Two reduction stages of a robot's roll drive are to share one spur wheel design, so we need 800 a year for 400 robots.

In the first stage the wheel meets a 25-tooth pinion at 50 mm centres, in the second an 18-tooth pinion at 46.5 mm. Both are module 1, 20°, with 0.04 mm of backlash. Each wheel sits on a 12.03 mm shaft seat with a 4 x 4 x 10 key and rests against a shoulder.

Taking the gear room's floor as zero, the shoulders are at 14 and 28 and the wheels lie on the floor's side of them. The first pinion's teeth span 2 to 14, the second's 14 to 29. Seen from the end the two wheels overlap, so they must pass each other. The room around each is 85 mm across. The second stage is the harder one: 27 N m at peak, reversing, in grease.

Both centre distances give the same count: 2 x 50 - 25 = 75 and 2 x 46.5 - 18 = 75. So one wheel serves twice, with a tip diameter of 77.

Between floor and shoulders each wheel has 14 mm. A width of 12 leaves 2 mm between floor and first wheel, and 2 mm between the two wheels. That rules out a projecting hub, so the wheel is a flat disc.

The 12 mm bore is pressed on the 12.03 seat. The pressure is about 250 MPa, and with a friction of 0.12 the fit holds some 65 N m after chamfers and keyway are taken off. That is twice the peak. The key alone would see 27,000 / 6 / (6 x 1.5) = 500 MPa, so it is only a safeguard.

The teeth carry 27 / 0.0375 = 720 N. For wear and close backlash the wheel is 16MnCr5, turned, hobbed, broached, carburised and ground.

The model, in FreeCAD:

```python
"""J4 wheel. Its face on the floor's side is z = 0, which lies 2 above the gear room's floor in the first stage and 16 in the second."""

import math
import FreeCAD as App
import Part
from FreeCAD import Vector

Z = Vector(0, 0, 1)


def polar(radius, angle):
    return Vector(radius * math.cos(math.radians(angle)), radius * math.sin(math.radians(angle)), 0)


KEY = {12: (4, 2.5, 1.8)}  # DIN 6885: width, depth in shaft and in hub
LEAD_IN = 0.5
BACKLASH = 0.04
J4_WHEEL = (1, 75, 0, 12)  # module, count, start, end
IDLER_SEAT = 12


def turned(outside, bore, start, end):
    """A round with a bore, with a lead-in on every edge."""
    foot = Vector(0, 0, start)
    body = Part.makeCylinder(outside / 2, end - start, foot)
    body = body.cut(Part.makeCylinder(bore / 2, end - start, foot))
    return body.makeChamfer(LEAD_IN, [e for e in body.Edges if isinstance(e.Curve, Part.Circle)])


def tooth_gap(module, count):
    """(radius, half angle) at three points up a gap's flank: a 20 degree involute with half of the pair's backlash."""
    pitch_r = module * count / 2
    base_r = pitch_r * math.cos(math.radians(20))
    involute = lambda r: math.tan(math.acos(base_r / r)) - math.acos(base_r / r)
    half = (math.pi * module + BACKLASH) / 4 / pitch_r - involute(pitch_r)
    return [(r, math.degrees(half + involute(r))) for r in (max(base_r, pitch_r - 1.25 * module), pitch_r, pitch_r + 1.25 * module)]


def gap_face(module, count):
    """The gap between two spur teeth, on +x."""
    flank = tooth_gap(module, count)
    left, right = ([polar(r, way * angle) for r, angle in flank] for way in (1, -1))
    return Part.Face(Part.Wire([
        Part.Arc(left[0], left[1], left[2]).toShape(),
        Part.LineSegment(left[2], right[2]).toShape(),
        Part.Arc(right[2], right[1], right[0]).toShape(),
        Part.LineSegment(right[0], left[0]).toShape(),
    ]))


def toothed(body, module, count, start, end):
    """Cuts spur teeth; one stands on +x."""
    gap = gap_face(module, count).translated(Vector(0, 0, start)).extrude(Z * (end - start))
    return body.cut([gap.rotated(Vector(0, 0, 0), Z, (k + 0.5) * 360 / count) for k in range(count)])


def keyway(body, d, start, end):
    """A hub's keyway, on +x."""
    width, _, depth = KEY[d]
    return body.cut(Part.makeBox(d / 2 + depth, width, end - start, Vector(0, -width / 2, start)))


module, count, start, end = J4_WHEEL
tip_d = module * (count + 2)

gear = turned(tip_d, IDLER_SEAT, start, end)
gear = toothed(gear, module, count, start, end)
gear = keyway(gear, IDLER_SEAT, start, end)

result = gear.removeSplitter()
Part.show(result)
```
